Between an air cylinder and its rear cover, this seal holds 8 bar of oily air while letting the cover land metal to metal; 600 are needed a year. It lies in a round recess 57.5 mm across and 0.75 mm deep, around a 45.8 mm spigot. On polar positions about the same centre, counted anticlockwise as seen from the cover, it must clear 5.5 mm screw holes at radius 28 mm (60, 180, 300°), 4 mm dowels at 28 mm (90, 270°), 4.2 mm grooves at 27 mm (±43°) and M3 screws at 26 mm (0, 120, 240°), seal round 2 mm air holes at 25.5 mm (165, 195°), and leave open a 4 mm wide channel that runs inward from the hole at 195°.

The recess sets the squeeze. Nitrile sheet 1 mm thick is pressed to 0.75 mm, a quarter of its thickness, and resists oily air. Laser cutting follows the many notches without a die.

The ring starts at 46.1 mm, just outside the spigot, and ends at 52 mm. The free room out to 57.5 mm lets the rubber spread, so the cover can still reach the metal.

A plain ring of that width would not surround the air holes, so each gets an ear 5.8 mm across with a 2.3 mm hole. Two more ears, forked round the dowels, stop the gasket from turning. All notches have 0.3 mm of play in width, and a 4.3 mm slot keeps the air channel open.

No outline alone would keep the gasket from fitting upside down, since the holes around it are mirrored about the 0° line. The slot would then open the air hole at 165° to the cylinder's rear end, and the piston would lose force. So a fifth ear stands at 220° only, and the housing's designer is asked to leave a land in the recess at 140°, level with the metal around it, 6 mm wide and reaching in from the wall to a radius of 27.4 mm. Upside down, the ear, which reaches 28.4 mm, rests on the land by 1 mm, and the gasket can't lie flat. The right way up, the squeezed ring spreads to a radius of about 26.8 mm and stays clear of the land. The slot must still be seen to lie over the channel before the cover goes on, and until the housing has its land this is the only guard at that step. Afterwards, with air fed to the hole at 165° and the piston at rest, none may escape at 195°.

CAD program (build123d, mm):

```python
"""Gasket, lying on the recess's floor; z points toward the cover."""

import math
from build123d import *

JAW_ANGLES = (0, 120, 240)
LOBE_ANGLES = (60, 180, 300)  # mounting screws
GASKET_D, GASKET_T, GASKET_PLAY = 52, 1, 0.3  # sheet to ISO 3302-1 ST1; squeezed by a quarter, and narrower than its seat, so that the thickest sheet can spread
GASKET_EAR_D = 5.8
ODD_EAR_ANGLE = 220  # upside down, this ear meets a land in the housing's recess at 140 degrees
CLOSE_ANGLE, OPEN_ANGLE = 165, 195
PORT_ANGLES = (CLOSE_ANGLE, OPEN_ANGLE)
AIR_D, AIR_R = 2, 25.5
CHANNEL_W, CHANNEL_R = 4, 24  # width and centre of its round end; beside the squeezed gasket it stays wider than the drilled passage
MOUNT_R = 28
MOUNT_HOLE_D = 5.5
DOWEL = (4, 14)
DOWEL_ANGLES = (90, 270)
GROOVE_ANGLES = (-43, 43)
GROOVE_R = 27
GROOVE_D = 4.2
SPIGOT_D = 45.8
COVER_SCREW = (3, 10)
COVER_SCREW_R = 26


def polar(radius, angle):
    return radius * math.cos(math.radians(angle)), radius * math.sin(math.radians(angle))


def gasket_outline():
    """A ring with an ear round each air hole, one that clocks it on each dowel and an odd one that keeps it from lying flat upside down, notched round whatever passes through the joint, and slotted over the opening air's channel."""
    notches = [(MOUNT_R, LOBE_ANGLES, MOUNT_HOLE_D), (MOUNT_R, DOWEL_ANGLES, DOWEL[0]), (GROOVE_R, GROOVE_ANGLES, GROOVE_D), (COVER_SCREW_R, JAW_ANGLES, COVER_SCREW[0])]
    with BuildSketch() as outline:
        Circle(GASKET_D / 2)
        with Locations(*[polar(AIR_R, a) for a in PORT_ANGLES + DOWEL_ANGLES + (ODD_EAR_ANGLE,)]):
            Circle(GASKET_EAR_D / 2)
        Circle((SPIGOT_D + GASKET_PLAY) / 2, mode=Mode.SUBTRACT)
        for radius, angles, d in notches:
            with Locations(*[Rot(0, 0, a) * Pos(radius + d, 0) for a in angles]):
                SlotCenterToCenter(2 * d, d + GASKET_PLAY, mode=Mode.SUBTRACT)
        with Locations(*[polar(AIR_R, a) for a in PORT_ANGLES]):
            Circle((AIR_D + GASKET_PLAY) / 2, mode=Mode.SUBTRACT)
        with Locations(Rot(0, 0, OPEN_ANGLE) * Pos(CHANNEL_R - CHANNEL_W / 2, 0)):
            SlotCenterToCenter(CHANNEL_W, CHANNEL_W + GASKET_PLAY, mode=Mode.SUBTRACT)
    return outline.sketch


outline = gasket_outline()
with BuildPart() as gasket:
    extrude(outline, GASKET_T)

result = gasket.part
```
